This link joins shoulder and elbow of a welding robot. Positions are (x forward, z up) from the shoulder axis; depth runs outward from the shoulder reducer's flange face.

- Shoulder reducer: 160 mm pilot 8 deep, 125 mm end 22 deep, 190 mm flange, M8 every 22.5° on a 175 mm circle, none at 67.5° and 157.5°.
- Elbow reducer: axis at z 580, 94 mm pilot ending at depth 0, six M10 on 64 mm.
- Stop pins along the axes: 16 mm, 32 deep, at (36, 140), (31, 464), (−58, 432), depths 14, −5, 14; 28 mm, 46 deep, at (−66, 104), depth 3, held from the channel by one M5.
- Cable clamps at (−37, 169) and (−37, 399), seated at depth 53, M5 42 mm apart and one M4 midway.
- Flat cover at depth 102, six M5.
- Earth screw M5 in the channel's floor at (−7, 300).
- Grease in both hubs: an O-ring on each reducer's pilot, M10 plugs at (0, −42) and (0, 580).
- Gauge key for the joints' zero: 6 mm notches just above the shoulder flange and just below the elbow's seat.

Shoulder moment: 360 N m steady, 1,030 peak. 38 kg hang from the elbow, 62 mm inboard of depth 0. On the rear stop pin, 123 mm from the shoulder axis, both moments add; the load acts 14.5 mm above the pin's seat, and in a crash the pin folds at 35 kN. Spatter; 1,500 a year.

The load hangs to one side, so this link is twisted as well as bent: 38 × 9.81 × 0.10 = 37 N m about its own middle. An open channel would be soft in twist. I make the back a closed box between the hubs, about 117 by 40 mm with 11 mm walls and 7 mm skins. The cables lie in an open channel outside it, 43 mm deep, under the cover.

The box alone has a section modulus of about 59,000 mm³. That gives 6 MPa steady and 17 MPa at peak, against 165 MPa of yield.

A cored sand casting in A356-T6 makes this shape in one piece and keeps weight off the shoulder. Core holes in the back let the sand out. The stop pins stand in solid bosses that run into the box or the hub. The rear pin works its seat harder than the moment works the box: (1,030 + 360) / 0.123 = 11.3 kN gives 52 MPa at the seat's edge, and a crash gives 160 MPa, only 3% under yield. Both joint seats face the same way, so one set-up machines them and keeps the axes parallel.

The model, in CadQuery:

```python
"""Lower arm, upright. The origin lies on the shoulder axis (J2; J3 is the elbow), x forward, z up. Depth 0 is y = -62, and depth grows toward -y."""

import math
import cadquery as cq

X, Y, Z = cq.Vector(1, 0, 0), cq.Vector(0, 1, 0), cq.Vector(0, 0, 1)
PITCH = {3: 0.5, 4: 0.7, 5: 0.8, 6: 1.0, 8: 1.25, 10: 1.5, 12: 1.75, 14: 2.0, 16: 2.0, 18: 1.0, 28: 1.5}  # M18 and M28 are fine
CLEARANCE = {3: 3.4, 4: 4.5, 5: 5.5, 6: 6.6, 8: 9, 10: 11, 12: 13.5, 14: 15.5, 16: 18}
HEAD = {3: (5.5, 2.5), 4: (7, 3), 5: (8.5, 4), 6: (10, 5), 8: (13, 6), 10: (16, 8), 12: (18, 10), 14: (21, 12), 16: (24, 14)}  # ISO 4762: head, key


class Holes:
    """Holes that start at their points; way leads out of the metal. Kinds: through, blind, ream, tap, tap through."""

    def __init__(self, points, way, d, depth, kind="through"):
        self.points, self.way, self.d, self.depth, self.kind = points, way, d, depth, kind


class Seats:
    """Round flat-bottomed cuts that stand on their points. fit: H7 (H8 for the shoulder pilot), with a lead-in; seal: an O-ring enters, over a longer one."""

    def __init__(self, points, way, d, height, fit=False, seal=False):
        self.points, self.way, self.d, self.height, self.fit, self.seal = points, way, d, height, fit, seal


class Facing:
    """A flat cut over the rectangle between two corners; corner: its radius, where walls stand round it."""

    def __init__(self, points, way, height, corner=0):
        self.points, self.way, self.height, self.corner = points, way, height, corner


class Screws:
    """Cap screws whose heads bear at the points and look along way; grip: what they clamp before the thread begins."""

    def __init__(self, points, way, d, length, grip):
        self.points, self.way, self.d, self.length, self.grip = points, way, d, length, grip

    def below(self, depth):
        return [cq.Vector(p) - self.way * depth for p in self.points]

    def clear(self, more=0):
        return Holes(self.points, self.way, CLEARANCE[self.d], self.grip + more)

    def tapped(self, through=0):
        return Holes(self.below(self.grip), self.way, self.d, through or self.length - self.grip + 2 * PITCH[self.d], "tap through" if through else "tap")

    def sunk(self, height, d=0):
        return Seats(self.points, self.way, d or HEAD[self.d][0] + 1, height)


def polar(r, degrees):
    return r * math.cos(math.radians(degrees)), r * math.sin(math.radians(degrees))


def at(point, way):
    """The place whose z looks along way."""
    return cq.Location(cq.Plane(cq.Vector(point), X, way))


def ring(centre, way, d, count, first=0, without=()):
    """Points on a bolt circle."""
    return [(at(centre, way) * cq.Location(cq.Vector(*polar(d / 2, first + 360 * k / count), 0))).toTuple()[0] for k in range(count) if k not in without]


def zero_notch(point, way, out, length=8, reach=9):
    """A notch in a link's rim. At the joint's zero it lies in line with that of the next link, and one gauge key enters both."""
    side = way.cross(out) * NOTCH_W
    corner = cq.Vector(point) - way * length - side * 0.5
    return Facing([corner, corner + side + out * reach], way, length, corner=2)


def on_side(y, points):
    return [(x, y, z) for x, z in points]


ARM_LENGTH = 580
DRAFT, STOCK, LEAD_IN = 1.2, 3, 0.5  # castings: degrees, machining stock, chamfer of a fit
COVER, SCREW_BOSS = 2, 14  # sheet covers, and the cast bosses for their M5 screws: slim enough for the walls to feed them
PILOT_PLAY = 0.08
SEAL_LEAD, SEAL_ANGLE = 1, 30  # lead-in for an O-ring
NOTCH_W = 6
CLAMP_HALF = 24
CLAMP_THICK = 20
CLAMP_SPAN = 42
CLAMP_GAP = 1
SADDLE_FLOOR = 4
BUFFER_D = 30
STOP_D = 16
BUFFER_SEAT = 32
J2_PILOT_D = 160
J2_FLANGE_D = 190
J2_FLANGE = (-62, -38)
ARM_OUTLINE = [(0, 0, 74), (173, 170, -150), (193, 425, -170), (0, ARM_LENGTH, 65), (154, 420, 250), (204, 150, 300)]  # arcs: x, z, radius (hollow if negative)
ARM_BACK, ARM_PARTING, ARM_HUB, ARM_FLOOR, ARM_FACE = -81, -91, -98, -121, -164
ARM_MIDDLE, ARM_WALL = -37, 12
ARM_BOX, ARM_SKIN = (108, 498), 7  # the closed box runs from hub to hub
CLAMP_SEAT, CLAMP_STATIONS = ARM_FACE + CLAMP_GAP + 2 * CLAMP_HALF, (169, 399)
J3_BOSS_Y, J3_CARRIER_Y, J3_CARRIER_D = -57, -62, 94  # cycloidal reducer, size 25
ARM_CLAMPS = [cq.Vector(ARM_MIDDLE, CLAMP_SEAT - CLAMP_HALF, z) for z in CLAMP_STATIONS]
CORE_HOLES, CORE_HOLE_D = [(ARM_MIDDLE, 135), (ARM_MIDDLE, 250), (ARM_MIDDLE, 355), (ARM_MIDDLE + 12, 472)], 26
J2_BUFFER_AT, J3_BUFFER_AT = (36, -76, 140), (31, J3_BOSS_Y, 464)  # they land at +156 and -82 degrees
J3_BACK_BUFFER_AT = (-58, -76, 432)  # at +116 degrees
ARM_BUFFERS = [J2_BUFFER_AT, J3_BUFFER_AT, J3_BACK_BUFFER_AT]
J2_STOP_AT = (-66, -65, 104)
J2_STOP_SHANK = 28
J2_STOP_SEAT = 46
J2_STOP_BOSS = 48
J2_STOP_SCREW = Screws([cq.Vector(J2_STOP_AT) - Y * (J2_STOP_SEAT + 5)], -Y, 5, 16, 5)
ARM_PLUGS = on_side(ARM_HUB, [(0, -42), (0, ARM_LENGTH)])
J2_CASE_SCREWS = Screws(ring((0, -85, 0), -Y, 175, 16, 0, without=(3, 7)), -Y, 8, 40, 23)
J3_CARRIER_SCREWS = Screws(ring((0, -10, ARM_LENGTH), Y, 64, 6), Y, 10, 70, -10 - J3_CARRIER_Y)
ARM_COVER_SCREWS = Screws(on_side(ARM_FACE - COVER, [(-82, 128), (8, 152), (-82, 342), (8, 342), (-82, 453), (8, 436)]), -Y, 5, 12, COVER)
ARM_EARTH_SCREW = Screws([(ARM_MIDDLE + 30, ARM_FLOOR - 2, 300)], -Y, 5, 10, 2)


def clamp_screws(places, span):
    """They bear on the clamps' caps, and their heads show through the cover."""
    return Screws([p + cq.Vector(s * span / 2, -CLAMP_HALF, 0) for p in places for s in (-1, 1)], -Y, 5, 60, 2 * CLAMP_HALF)


def saddle_screws(places):
    return Screws([p + Y * (CLAMP_HALF - SADDLE_FLOOR) for p in places], -Y, 4, 12, SADDLE_FLOOR)


ARM_CLAMP_SCREWS, ARM_SADDLE_SCREWS = clamp_screws(ARM_CLAMPS, CLAMP_SPAN), saddle_screws(ARM_CLAMPS)


def outline(corners):
    """A polygon (u, v, radius), counter-clockwise, with rounded corners."""
    points = [c[:2] for c in corners]
    sketch = cq.Sketch().polygon(points + points[:1])
    for c in corners:
        if len(c) > 2 and c[2]:
            sketch = sketch.vertices(cq.selectors.NearestToPointSelector((*c[:2], 0))).fillet(c[2]).reset()
    return sketch


def oblong(u0, u1, v0, v1, r=0):
    return cq.Workplane().placeSketch(outline([(u0, v0, r), (u1, v0, r), (u1, v1, r), (u0, v1, r)]))


def disc(d, *centres):
    return cq.Workplane().pushPoints(list(centres) or [(0, 0)]).circle(d / 2)


def wrap(arcs, grow=0):
    """Arcs (u, v, radius), counter-clockwise, joined by their tangents."""
    arcs = [(u, v, r + grow) for u, v, r in arcs]
    normals = [math.degrees(math.atan2(q - v, p - u) - math.acos((r - s) / math.hypot(p - u, q - v))) for (u, v, r), (p, q, s) in zip(arcs, arcs[1:] + arcs[:1])]
    sketch = cq.Workplane()
    for k, (u, v, r) in enumerate(arcs):
        sweep = (normals[k] - normals[k - 1]) % 360 - 360 * (r < 0)
        spokes = [polar(r, normals[k - 1] + sweep * f) for f in (0, 0.5, 1)]
        start, middle, end = [(u + du, v + dv) for du, dv in spokes]
        sketch = sketch.lineTo(*start) if k else sketch.moveTo(*start)
        sketch = sketch.threePointArc(middle, end)
    return sketch.close()


def pad(sketch, start, end, edge=0, draft=DRAFT):
    """The sketch (x, z) drawn from one y to another, with draft and a rounded far edge."""
    part = sketch.extrude(abs(end - start), taper=draft)
    if edge:
        part = part.faces(">Z").edges().fillet(edge)
    if end > start:
        part = part.mirror("XY")
    return cq.Workplane(obj=part.val().moved(cq.Location(cq.Plane((0, start, 0), X, -Y))))


def prism(sketch, start, end):
    return pad(sketch, start, end, 0, 0)


def block(xs, ys, zs, edge=0):
    part = cq.Workplane().box(*(abs(s[1] - s[0]) for s in (xs, ys, zs)))
    if edge:
        part = part.edges().fillet(edge)
    return part.translate(tuple(sum(s) / 2 for s in (xs, ys, zs)))


def cutters(feature):
    """What the tools of a feature take away."""
    if isinstance(feature, Facing):
        a, b = (cq.Vector(p) for p in feature.points)
        slab = cq.Workplane().box(abs(b.x - a.x), abs(b.z - a.z), feature.height, centered=(True, True, False))
        if feature.corner:
            slab = slab.edges("|Z").fillet(feature.corner)
        return [slab.val().moved(at((a + b) * 0.5, feature.way))]
    r = feature.d / 2
    if isinstance(feature, Seats):
        h = feature.height
        wide, deep = (SEAL_LEAD, SEAL_LEAD / math.tan(math.radians(SEAL_ANGLE))) if feature.seal else (LEAD_IN, LEAD_IN)
        profile = [(0, 0), (r, 0), *([(r, h - deep), (r + wide, h)] if feature.fit else [(r, h)]), (0, h)]
    elif feature.kind == "ream":
        core, reamed, drilled = r - 0.1, feature.depth + 0.7, feature.depth + 1.5
        profile = [(0, 0), (0, -drilled - 0.36 * core), (core, -drilled), (core, -reamed), (r, -reamed), (r, 0)]
    elif feature.kind == "tap":
        core, drilled = r - PITCH[feature.d] / 2, feature.depth + 2 * PITCH[feature.d]
        profile = [(0, 0), (0, -drilled - 0.36 * core), (core, -drilled), (core, -feature.depth), (r, -feature.depth), (r, 0)]
    else:
        profile = [(0, 0), (0, -feature.depth - 0.36 * r), (r, -feature.depth), (r, 0)]
    tool = cq.Workplane("XZ").polyline(profile).close().revolve(360, (0, 0, 0), (0, 1, 0)).val()
    return [tool.moved(at(p, feature.way)) for p in feature.points]


def arm_body():
    crest = outline([(ARM_HUB - 4, -90), (ARM_HUB - 4, 22, 70), (ARM_FACE - STOCK, 104, 40), (ARM_FACE - STOCK, 476, 50), (ARM_HUB - 4, 580, 70), (ARM_HUB - 4, 660), (-200, 660), (-200, -90)])
    floor = outline([(ARM_HUB, -90), (ARM_HUB, 45, 60), (ARM_FLOOR, 100, 60), (ARM_FLOOR, 505, 60), (ARM_HUB, 555, 60), (ARM_HUB, 660), (-200, 660), (-200, -90)])
    across = cq.Workplane("YZ", origin=(-150, 0, 0))
    channel = (
        pad(wrap(ARM_OUTLINE, 2 - ARM_WALL), ARM_FACE - 6, ARM_PARTING, 0, 2)
        .intersect(across.placeSketch(floor).extrude(300))
        .cut(pad(disc(SCREW_BOSS + 3, *[(x, z) for x, _, z in ARM_COVER_SCREWS.points]), ARM_PARTING, ARM_FACE - 8, 0, 1.5))
    )
    body = (
        pad(wrap(ARM_OUTLINE), ARM_PARTING, ARM_FACE - 6)
        .cut(across.placeSketch(crest).extrude(300))
        .edges().filter(lambda e: e.BoundingBox().ymax < ARM_HUB).fillet(5)
        .cut(channel)
        .union(pad(wrap(ARM_OUTLINE), ARM_PARTING, ARM_BACK, 9))
        .union(pad(disc(J2_FLANGE_D + 4), ARM_PARTING, J2_FLANGE[0] + STOCK))
        .union(pad(disc(J2_FLANGE_D + 4), ARM_PARTING, ARM_PARTING - 3, 2.5))
        .union(pad(disc(129, (0, ARM_LENGTH)), ARM_PARTING, J3_BOSS_Y + STOCK))
    )
    for x, y, z in (J2_BUFFER_AT, J3_BUFFER_AT):
        lug = [(x - 36, z, 22), (x, z, 16)]
        body = body.union(pad(wrap(lug), ARM_PARTING, y + 2, 2))
        body = body.union(pad(wrap(lug), ARM_PARTING, min(y - BUFFER_SEAT - 9, ARM_PARTING - 7), 6))
    x, y, z = J2_STOP_AT
    return (
        body
        .union(pad(wrap([(x, z, J2_STOP_BOSS / 2), (x / 2, z / 2, 32)]), ARM_PARTING, y - 1, 1))  # the rear stop's boss runs into the hub, clear of the pad that the stop strikes
        .union(pad(disc(J2_STOP_BOSS - 4, (x, z)), y - 1, y + 2))  # only the buffer's seat stands proud, and it is faced
        .union(pad(disc(BUFFER_D, J3_BACK_BUFFER_AT[::2]), ARM_PARTING, J3_BACK_BUFFER_AT[1] + 2, 1))
        .union(pad(oblong(-9, 9, 85, J2_FLANGE_D / 2 + 6, 3), ARM_PARTING, J2_FLANGE[0] - 2))  # pads for the zero notches
        .union(pad(oblong(-9, 9, ARM_LENGTH - 76, ARM_LENGTH - 55, 3), ARM_PARTING, J3_BOSS_Y - 3))
        .union(pad(disc(16, *[(x, z) for x, _, z in ARM_EARTH_SCREW.points]), ARM_FLOOR + 1, ARM_FLOOR - 2, 0, 5))
    )


def arm_cores():
    hollow = (  # the closed box behind the cable channel
        prism(wrap(ARM_OUTLINE, -11), ARM_FLOOR + ARM_SKIN, ARM_BACK - ARM_SKIN)
        .intersect(block((-150, 150), (ARM_FLOOR, ARM_BACK), ARM_BOX))
        .edges().fillet(6)
    )
    for z in CLAMP_STATIONS:
        hollow = hollow.cut(block((ARM_MIDDLE - 38, ARM_MIDDLE + 38), (ARM_FACE, CLAMP_SEAT + 8), (z - 16, z + 16), 4))
    return (
        hollow
        .cut(prism(disc(BUFFER_D, J3_BACK_BUFFER_AT[::2]), ARM_FLOOR, ARM_BACK))
        .cut(prism(wrap([(J2_STOP_AT[0] - u, J2_STOP_AT[2] + u / 4, J2_STOP_BOSS / 2) for u in (0, 40)]), ARM_FLOOR, ARM_BACK))
        .union(pad(disc(CORE_HOLE_D, *CORE_HOLES), ARM_PARTING - 2, ARM_BACK + 30, 0, 3))
    )


ARM_CUTS = [
    Seats([(0, J2_FLANGE[0], 0)], Y, J2_FLANGE_D + 8, 3 * STOCK),
    Seats([(0, J2_FLANGE[0] - 10, 0)], Y, J2_PILOT_D + PILOT_PLAY, 10, fit=True, seal=True), Seats([(0, ARM_HUB + 10, 0)], Y, 126, 16),
    Seats([(0, J3_BOSS_Y, ARM_LENGTH)], Y, 134, STOCK), Seats([(0, J3_CARRIER_Y, ARM_LENGTH)], Y, J3_CARRIER_D + 0.04, J3_BOSS_Y - J3_CARRIER_Y, fit=True, seal=True),
    Seats([(0, ARM_HUB + 12, ARM_LENGTH)], Y, 40, J3_CARRIER_Y - ARM_HUB - 12), J3_CARRIER_SCREWS.tapped(),
    Seats(ARM_BUFFERS, Y, BUFFER_D + 4, 3), Holes(ARM_BUFFERS, Y, STOP_D, BUFFER_SEAT, "ream"),
    Seats([J2_STOP_AT], Y, J2_STOP_BOSS + 2, 3), Seats(J2_STOP_SCREW.below(J2_STOP_SCREW.grip), Y, J2_STOP_SHANK, J2_STOP_SEAT, fit=True), J2_STOP_SCREW.sunk(8, 14), J2_STOP_SCREW.clear(),
    zero_notch((0, J2_FLANGE[0], J2_FLANGE_D / 2 + 0.5), Y, Z, 10), zero_notch((0, J3_BOSS_Y - 1, ARM_LENGTH - 71), Y, -Z, 10),
    Facing([(-100, ARM_FACE, 95), (40, ARM_FACE, 490)], -Y, STOCK), ARM_COVER_SCREWS.tapped(),
    *[Facing([(ARM_MIDDLE + s * 34, CLAMP_SEAT, z + s * (CLAMP_THICK / 2 + 0.2)) for s in (-1, 1)], -Y, CLAMP_SEAT - ARM_FLOOR + 1, corner=6.5) for z in CLAMP_STATIONS],
    ARM_CLAMP_SCREWS.tapped(through=8), ARM_SADDLE_SCREWS.tapped(through=8), Seats(ARM_EARTH_SCREW.below(2), -Y, 18, 3), ARM_EARTH_SCREW.tapped(through=ARM_SKIN),
    J2_CASE_SCREWS.sunk(48), J2_CASE_SCREWS.clear(STOCK),
]
ARM_DRAINS = [Holes(on_side(ARM_FLOOR, CORE_HOLES), -Y, 7, ARM_SKIN + 1)]
ARM_PLUG_TAPS = Holes(ARM_PLUGS, -Y, 10, 12, "tap through")

arm = arm_body().cut(arm_cores())
tools = [tool for feature in (*ARM_DRAINS, *ARM_CUTS, ARM_PLUG_TAPS) for tool in cutters(feature)]

result = cq.Workplane(obj=arm.val().cut(*tools))
```
